A small quadcopter stands on the lower halves of its folding arms; this one, for an anticlockwise rotor, supports a motor 7 mm across and brings its two 0.6 mm leads into the body. In mm from the pivot's axis, arm along +x, ground at z 0: it turns 120° toward +y in a shoulder of the body, whose wall stands 5.0 from the axis and meets the floor at z 11.3 with a 0.45 round, on a boss 5.2 across up to z 13.7 and a post above, 3.3 widening to 3.5. A sprung finger, the pawl, with a 100° nose whose tip is 4.3 from the axis when unbent, presses inward from the −x side, z 11.55 up, to hold it open or folded, and the leads must pass the post on the −y side. The upper half joins at z 16.5 (root 8.2 across, beam 7.4 narrowing to 5.4 wide, end 10.6 across at x 19.5), with a barb 3 wide, 6.3 out from the motor's axis, its top at z 18.35. The motor's rear is at z 9.5; a finger presses down with 10 N; 400,000 a year.

Standing, the finger's 10 N should go straight to the ground, so a pin foot sits right under the motor's axis. Four ribs carry the motor's rear at z 9.5 and guide its sides. Two notches in the pod's foot let air out.

The sprung finger needs something to click into: a rim 9.7 mm across has V-notches every 20°, one of them at each end of the fold. Its lower edge is chamfered 0.3 mm.

Bores of 5.4 and 3.7 mm run on the boss with 0.1 mm a side and on the tapered post with about 0.2. A 0.7 mm sleeve keeps the leads off the post. Their channel passes on the −y side, and a wide slot lets them leave at any fold angle.

An arch 0.8 mm thick rises beside the motor and snaps over the barb. Polypropylene bends for that without cracking. A two-half mould forms the piece. Beside the root the beam overhangs the rim's ends by up to 0.3 mm, and neither half could reach a gap between them, so a web fills it on each side, from the rim's top at z 12.5 up to the beam, flush at its top with the beam's widest line. The webs stay clear of the notches, and so of the pawl.

The model, in CadQuery:

```python
"""Arm bottom CCW. For an anticlockwise rotor: it folds toward +y, and its leads pass the post on the -y side, away from the pawl."""

import math
import cadquery as cq

WALL = 0.7
DRAFT = 1.0
RIB_DRAFT = 0.7
SEAM = 16.5  # where the shells and the arm halves meet
ARM_LENGTH = 19.5
FOLD = 120
POST_D = 3.5
BOSS_D = 5.2
ROOT_R, ROOT_Z, RIM_R, RIM_TOP, RIM_GAP = 4.1, (11.4, 22.3), 4.85, 12.5, 55
NOTCH_PITCH, NOTCH_R, NOTCH_ANGLE, LEAD_SLOT, LEAD_SLOT_Z = 20, 4.44, 100, (95, 250), 14.6
BEAM = [(1.5, 3.7, 12.2, 20.4), (16.5, 2.7, 13.7, 19.8)]  # x, half width, underside, top
POD_R = 5.3
POD_Z = 4.5
POD_CHAMFER = (1.3, 2.8)
CAP_TOP = 26.3
FOOT_D = 2.1
POD_NOTCH = (3.2, 9.9)
HOOK_W = 6.2
HOOK_BAR = 1.1
HOOK_R = (5.9, 6.7)
HOOK_Z = (13.6, 19.5)
RIM_CHAMFER = 0.3  # under the rim, clear of the round in the shoulder's floor
POD_END = 0.8
SPIGOT_H = 2
SLEEVE_TOP = 18.3
MOTOR_D = 7
MOTOR_L = 16
MOTOR_TOP = CAP_TOP - POD_END


def tan(angle):
    return math.tan(math.radians(angle))


def polar(r, angle):
    return r * math.cos(math.radians(angle)), r * math.sin(math.radians(angle))


def sector(r, start, end, z0, z1):
    return (
        cq.Workplane("XY", origin=(0, 0, z0))
        .lineTo(*polar(r, start))
        .threePointArc(polar(r, (start + end) / 2), polar(r, end))
        .close()
        .extrude(z1 - z0)
    )


def drawn(points, z0, z1):
    """An outline given at z1, narrowing from z0 to z1 by its draft."""
    height = z1 - z0
    return (
        cq.Workplane("XY", origin=(0, 0, z0))
        .polyline(points)
        .close()
        .offset2D(height * tan(RIB_DRAFT), "intersection")
        .extrude(height, taper=RIB_DRAFT)
    )


def turned(profile, x=0.0):
    """A solid of revolution about an upright axis, from (r, z) points."""
    return (
        cq.Workplane("XZ", origin=(x, 0, 0))
        .polyline(profile)
        .close()
        .revolve(360, (0, 0, 0), (0, 1, 0))
    )


def beam(inset=0.0):
    """The oval beam below the seam."""
    (x0, width0, bottom0, _), (x1, width1, bottom1, _) = BEAM
    return (
        cq.Workplane("YZ", origin=(x0, 0, SEAM))
        .ellipse(width0 - inset, SEAM - bottom0 - inset)
        .workplane(offset=x1 - x0)
        .ellipse(width1 - inset, SEAM - bottom1 - inset)
        .loft()
    )


def rim_webs():
    """Fills the gaps between the rim's ends and the beam, which neither half of a mould could reach; the rim's gap trims it to two webs."""
    (x0, half0, *_), (x1, half1, *_) = BEAM
    reach, half = 1.5, half0 + 0.01  # a hair proud of the beam's widest line, so that nothing overhangs
    end = half - reach * (half0 - half1) / (x1 - x0)
    return drawn([(x0, -half), (x0 + reach, -end), (x0 + reach, end), (x0, half)], RIM_TOP - 0.5, SEAM)


def hook_opening():
    """The way under the hook's arch."""
    half, height = (HOOK_W - 2 * HOOK_BAR + 0.2) / 2, 8
    top = half - height * tan(RIB_DRAFT)
    return (
        cq.Workplane("YZ", origin=(ARM_LENGTH, 0, HOOK_Z[1] - HOOK_BAR))
        .polyline([(-half, -height), (half, -height), (top, 0), (-top, 0)])
        .close()
        .extrude(8)
        .edges("|X and >Z")
        .fillet(0.4)
    )


def hook():
    """The arch that stands up from the outside of a pod's bottom half and snaps over the top half's barb."""
    (inner, outer), (foot, top) = HOOK_R, HOOK_Z
    band = [(POD_R - 0.4, foot - 1), (outer - 0.05, foot + 0.8), (outer, SEAM), (outer - 0.05, top + 1), (inner + 0.05, top + 1), (inner, SEAM), (POD_R - 0.4, SEAM)]
    return (
        cq.Workplane("YZ", origin=(ARM_LENGTH, 0, (foot + top) / 2))
        .rect(HOOK_W, top - foot)
        .extrude(8)
        .edges("|X and >Z")
        .fillet(1.5)
        .cut(hook_opening())
        .intersect(turned(band, ARM_LENGTH))
    )


def motor_ribs(z0, z1, r):
    """Four ribs that stand in from a pod's wall to radius r, narrowing from z0 to z1."""
    end, half = POD_R - 0.4, WALL / 2
    rib = drawn([(r, -half), (end, -half), (end, half), (r, half)], z0, z1)
    ribs = cq.Workplane()
    for angle in (45, 135, 225, 315):
        ribs = ribs.union(rib.rotate((0, 0, 0), (0, 0, 1), angle))
    return ribs.translate((ARM_LENGTH, 0, 0))


def pod_notches():
    width, top = POD_NOTCH
    height = top - POD_Z + 1
    return (
        cq.Workplane("XZ", origin=(ARM_LENGTH, -3.1, top - height / 2))
        .rect(width, height)
        .extrude(4)
        .edges("|Y")
        .fillet(0.5)
        .mirror("XZ", union=True)
    )


low, bore, inner, seat_z = ROOT_Z[0], BOSS_D / 2 + 0.1, POD_R - WALL, MOTOR_TOP - MOTOR_L
(wide, high), foot, post = POD_CHAMFER, FOOT_D / 2, POST_D / 2 + 0.1

rim = (
    turned([(0, low), (RIM_R - RIM_CHAMFER, low), (RIM_R, low + RIM_CHAMFER), (RIM_R, RIM_TOP - 0.15), (ROOT_R, RIM_TOP), (0, RIM_TOP)])
    .union(rim_webs())
    .cut(sector(6, -RIM_GAP, RIM_GAP, low, SEAM))
)
notch = (
    cq.Workplane("XY", origin=(0, 0, low))
    .polyline([(0, 0), polar(0.9, -NOTCH_ANGLE / 2), polar(0.9, NOTCH_ANGLE / 2)])
    .close()
    .extrude(3)
    .translate((NOTCH_R, 0, 0))
)
for i in range(13):
    rim = rim.cut(notch.rotate((0, 0, 0), (0, 0, 1), 180 - FOLD + i * NOTCH_PITCH))

side = POD_R - (SEAM - POD_Z - high) * tan(DRAFT)
pod = turned([(0, POD_Z), (side - wide, POD_Z), (side, POD_Z + high), (POD_R, SEAM), (0, SEAM)], ARM_LENGTH)
tip = foot - 0.1
pod_foot = (
    cq.Workplane("XZ", origin=(ARM_LENGTH, 0, 0))
    .polyline([(0, 0), (0, POD_Z), (foot + 0.4, POD_Z), (foot + 0.05, POD_Z - 0.5), (tip, tip)])
    .threePointArc((tip * math.sin(math.pi / 4), tip * (1 - math.cos(math.pi / 4))), (0, 0))
    .close()
    .revolve(360, (0, 0, 0), (0, 1, 0))
)
arm = (
    turned([(0, low), (ROOT_R, low), (ROOT_R, SEAM), (0, SEAM)])
    .union(rim)
    .union(pod)
    .union(pod_foot)
    .union(beam())
    .cut(cq.Workplane("XY", origin=(0, 0, SEAM)).box(80, 40, 20, centered=(True, True, False)))
    .union(hook())
)

# The leads' channel runs round a sleeve that keeps them off the post; a web shuts its other side
sleeve = post + WALL
shelf = LEAD_SLOT_Z - WALL
room = [(0, low), (bore + 0.3, low), (bore, low + 0.3), (bore, shelf), (post + 0.05, shelf), (post, SLEEVE_TOP - 0.3), (post + 0.2, SLEEVE_TOP), (0, SLEEVE_TOP)]
arm = (
    arm.cut(beam(WALL))
    .cut(turned([(0, LEAD_SLOT_Z), (ROOT_R - WALL, LEAD_SLOT_Z), (ROOT_R - WALL, SEAM), (0, SEAM)]))
    .cut(sector(6, *LEAD_SLOT, LEAD_SLOT_Z, 20))
    .union(turned([(0, low + 0.5), (bore + WALL, low + 0.5), (bore + WALL, LEAD_SLOT_Z), (sleeve + 0.05, LEAD_SLOT_Z), (sleeve, SLEEVE_TOP - 0.3), (sleeve - 0.2, SLEEVE_TOP), (0, SLEEVE_TOP)]))
    .union(sector(ROOT_R - 0.3, LEAD_SLOT[0] - 20, LEAD_SLOT[0], LEAD_SLOT_Z, SEAM))
    .cut(turned(room))
)

# Room and ribs for the motor; the ribs' tips enter the top half
floor = POD_Z + POD_END
tight, top = inner - 0.03, SEAM + SPIGOT_H
ribs = (
    motor_ribs(floor - 0.3, top, MOTOR_D / 2 + 0.13)
    .union(motor_ribs(floor - 0.3, seat_z, MOTOR_D / 2 - 0.6))
    .intersect(turned([(0, floor - 0.3), (side - wide - 0.3, floor - 0.3), (side - 0.5, POD_Z + high), (inner + 0.2, SEAM), (tight, SEAM), (tight - 0.02, top - 0.3), (tight - 0.3, top), (0, top)], ARM_LENGTH))
)
arm = (
    arm.cut(turned([(0, floor), (side - wide - 0.45, floor), (side - WALL, POD_Z + high + 0.2), (inner, SEAM), (0, SEAM)], ARM_LENGTH))
    .union(ribs)
    .cut(pod_notches())
)

result = arm
```
